Inside a motor's permanent-magnet brake, something must pass a lock nut's clamping force, up to 3 kN, from the inner ring of a 6000 bearing to a shim 14.45 mm in front of it. The shim is 18 mm across; the bearing's inner ring has a bore of 10 mm and is 15.1 mm across. The part slides over a shaft of 11.9 mm and turns with it at 6,000 rpm inside the brake's fixed inner pole, which has a 19 mm bore. Its length enters the brake's 0.2 mm working gap, though each motor is gauged and shimmed. Dry, enclosed surroundings; 12,000 a year.

A plain tube does it, turned, bored and parted from bar, then faced to length in a collet because length matters most.

Free-cutting brass, C360, turns quickly and is strong enough for this load.

The bore is 12 mm, which slides over the shaft. At 14.5 mm outside, the tube stays within the bearing's inner ring and cannot touch the outer one. With 0.15 mm chamfers the end face is about 39.5 mm², so 3 kN presses it with 76 MPa. Length is 14.45 mm, and the shim takes up what remains.

CAD program (FreeCAD, mm):

```python
"""Brake spacer."""

import FreeCAD as App
import Part
from FreeCAD import Vector

SHIELD_L = 26
REAR_BEARING_WIDTH = 8  # 6000 C3, locating
SHEET, STATOR_SHEETS = 0.5, 102
STACK_L = SHEET * STATOR_SHEETS  # the motor's stator stack; it cancels out of the spacer's length
HOUSING_X = SHIELD_L + STACK_L
HOUSING_L = 55.5
WALL_Z = 49  # front of the bearing wall
SPIGOT_L = 3
NIP = 0.25  # the bearing stands out of the rear of its wall by this
REAR_FACE = HOUSING_L + SPIGOT_L
HUB_SEAT_D = 12
BRAKE_L = 20
BRAKE_GAP = 0.2
ARMATURE_T = 2.5
HUB_FLANGE_T = 2.3
BRAKE_HUB_L = 12
BRAKE_X = HOUSING_X + WALL_Z - BRAKE_L
HUB_X = BRAKE_X - BRAKE_GAP - ARMATURE_T - HUB_FLANGE_T
WALL_END = HOUSING_X + REAR_FACE
NUT_X = WALL_END + NIP
REAR_BEARING_X = NUT_X - REAR_BEARING_WIDTH
SHIM_T = 0.3
SHIM_X = HUB_X + BRAKE_HUB_L
SLEEVE_D, SLEEVE_L = 14.5, REAR_BEARING_X - SHIM_X - SHIM_T  # the spacer
SHAFT_BREAK = 0.3


def tube(bore, outside, length):
    ring = Part.makeCylinder(outside / 2, length)
    hole = Part.makeCylinder(bore / 2, length + 2, Vector(0, 0, -1))
    return ring.cut(hole)


spacer = tube(HUB_SEAT_D, SLEEVE_D, SLEEVE_L)
rims = [e for e in spacer.Edges if isinstance(e.Curve, Part.Circle)]
spacer = spacer.makeChamfer(SHAFT_BREAK / 2, rims)

result = spacer
Part.show(result)
```
